Closes each end of a belt-driven rail and carries the belt's pulley. 1,200 a year, indoors.

Datum: the rail's end face, centreline and underside.
- Rail: 45 wide, 48 high. M4 threads at ±6, heights 7.5 and 28. Two 6 mm rods at ±17, height 43.5, stand out 4 mm.
- Pulley: axis 28 high, 27 mm over its flanges. Bearings 15 × 28 × 7 lie 12.1 to 19.1 mm either side of the centreline, each kept by a DIN 472 ring.
- Belt: 20 wide; runs at heights 14.9 to 18.7 and 37.3 to 41.1.
- Motor bracket, on either side: 27.95 mm spigot, 1.8 long; M4 on 40 × 25 about the pulley axis.
- Outer cover: M4 at ±17, heights 6.5 and 47.5.
- Buffers: 3 mm pegs, 5 long, at ±17, height 50.5.
- An M4 screw on the carriage may overrun the end face by a few millimetres at height 50.
- Load: 200 N belt pull on the axle.
- Trays sweep past at height 59.

The two bearing seats must be in line, and the pulley has to get in. I bore 28 mm straight through both sides in one pass. Pulley and bearings then slide in as a set, and a ring in a groove 2.1 mm below each face keeps them. That land also takes the bracket's 1.8 mm spigot.

The block is milled from 6061 bar, 60 × 45 × 54 mm, which stays 5 mm under the trays. A 24 mm wide pocket, open at the outer end, leaves 10.5 mm side walls for the bearings and M4 threads. Toward the rail a 7 mm wall remains. Two slots, 24 × 7 mm, let the belt through it, and four 4.5 mm holes take the rail screws, which are tightened from inside before the pulley goes in.

Rod holes of 6.3 mm, 4.5 mm deep, locate the block on the rods. A 5 mm relief hole keeps the carriage's screw from striking when the buffers give.

The model, in build123d:

```python
"""End block. x = 0 bears on the profile's end."""

from build123d import *

PITCH = {3: 0.5, 4: 0.7, 5: 0.8}
CLEARANCE = {3: 3.4, 4: 4.5, 5: 5.5}
DRILL_POINT = 0.3               # of the diameter, at 118 degrees
LEAD_IN = 0.5
MODULE_W = 45
BLOCK_L = 60
BLOCK_H = 54
AXLE_X, AXLE_Z = BLOCK_L / 2, 28
SIDE_HOLES = (40, 25)           # M4, about the pulley axis
COVER_HOLES = (34, 41)          # M4
COVER_THREAD = 9
BLOCK_WALL = 7                  # between profile and pulley pocket
POCKET_W, POCKET_Z, POCKET_R = 24, (3, 47), 6.5
BELT_SLOT_H, BELT_SLOT_R, BELT_SLOT_OFFSET = 7, 2.5, 11.3
BEARING_D = 28
RING_GROOVE_D = 29.4
RING_GROOVE_W = 1.3
RING_LAND = 2.1
ROD_Y = 17
ROD_Z = 43.5
ROD_SPIGOT = 4                  # the rods' ends locate the blocks
ROD_HOLE_D, ROD_HOLE_DEPTH = 6.3, ROD_SPIGOT + 0.5
PORT_Y = 6
PORT_Z = (7.5, AXLE_Z)
PEG_D = 3
PEG_L = 5
PEG_Z = 50.5
TENSION_Z = 50
RELIEF_D, RELIEF_DEPTH = 5, 5   # in the blocks: the tension screw stays free when the buffers give
SIDES = (-1, 1)
DOWN = (Align.CENTER, Align.CENTER, Align.MAX)
CUT = Mode.SUBTRACT


def grid(spans):
    return [(i * spans[0] / 2, j * spans[1] / 2) for i in SIDES for j in SIDES]


def facing(origin, way):
    """A place whose z points that way; its x lies along x, or along y if the way is x."""
    return Location(Plane(origin, x_dir=(0, 1, 0) if way[0] else (1, 0, 0), z_dir=way))


def bored(d, depth):
    Cylinder(d / 2, depth, align=DOWN, mode=CUT)


def drilled(d, depth):
    bored(d, depth)
    with Locations((0, 0, -depth)):
        Cone(0, d / 2, DRILL_POINT * d, align=DOWN, mode=CUT)


def drill_depth(size, thread):
    return thread + 3 * PITCH[size]


def tapped(size, thread):
    """A blind thread, with the core hole three pitches deeper."""
    bored(size, thread)
    drilled(size - PITCH[size], drill_depth(size, thread))


def lead_in(d, size=LEAD_IN):
    Cone(d / 2, d / 2 + size, size, align=DOWN, mode=CUT)


PORTS = [(s * PORT_Y, z) for z in PORT_Z for s in SIDES]
BLOCK_COVER_HOLES = [(y, BLOCK_H / 2 + z) for y, z in grid(COVER_HOLES)]

with BuildPart() as block:
    Box(BLOCK_L, MODULE_W, BLOCK_H, align=(Align.MIN, Align.CENTER, Align.MIN))
    chamfer(block.edges().filter_by(Axis.X), LEAD_IN)
    with BuildSketch(Plane.YZ.offset(BLOCK_WALL)), Locations((0, sum(POCKET_Z) / 2)):
        RectangleRounded(POCKET_W, POCKET_Z[1] - POCKET_Z[0], POCKET_R)
    extrude(amount=BLOCK_L, mode=CUT)
    with BuildSketch(Plane.YZ):
        with Locations([(0, AXLE_Z + s * BELT_SLOT_OFFSET) for s in SIDES]):
            RectangleRounded(POCKET_W, BELT_SLOT_H, BELT_SLOT_R)
        with Locations(PORTS):
            Circle(CLEARANCE[4] / 2)
    extrude(amount=BLOCK_WALL, mode=CUT)
    for side in SIDES:
        with Locations(facing((AXLE_X, side * MODULE_W / 2, AXLE_Z), (0, side, 0))):
            bored(BEARING_D, MODULE_W / 2)
            lead_in(BEARING_D)
            with Locations((0, 0, -RING_LAND)):
                bored(RING_GROOVE_D, RING_GROOVE_W)
            with GridLocations(*SIDE_HOLES, 2, 2):
                bored(4, MODULE_W / 2)
        with Locations(facing((0, side * ROD_Y, ROD_Z), (-1, 0, 0))):
            bored(ROD_HOLE_D, ROD_HOLE_DEPTH)
            lead_in(ROD_HOLE_D, 0.3)
        with Locations(facing((0, side * ROD_Y, PEG_Z), (-1, 0, 0))):
            drilled(PEG_D, PEG_L + LEAD_IN)
    with Locations(facing((0, 0, TENSION_Z), (-1, 0, 0))):
        drilled(RELIEF_D, RELIEF_DEPTH)
    with Locations([facing((BLOCK_L, y, z), (1, 0, 0)) for y, z in BLOCK_COVER_HOLES]):
        tapped(4, COVER_THREAD)

result = block.part
```
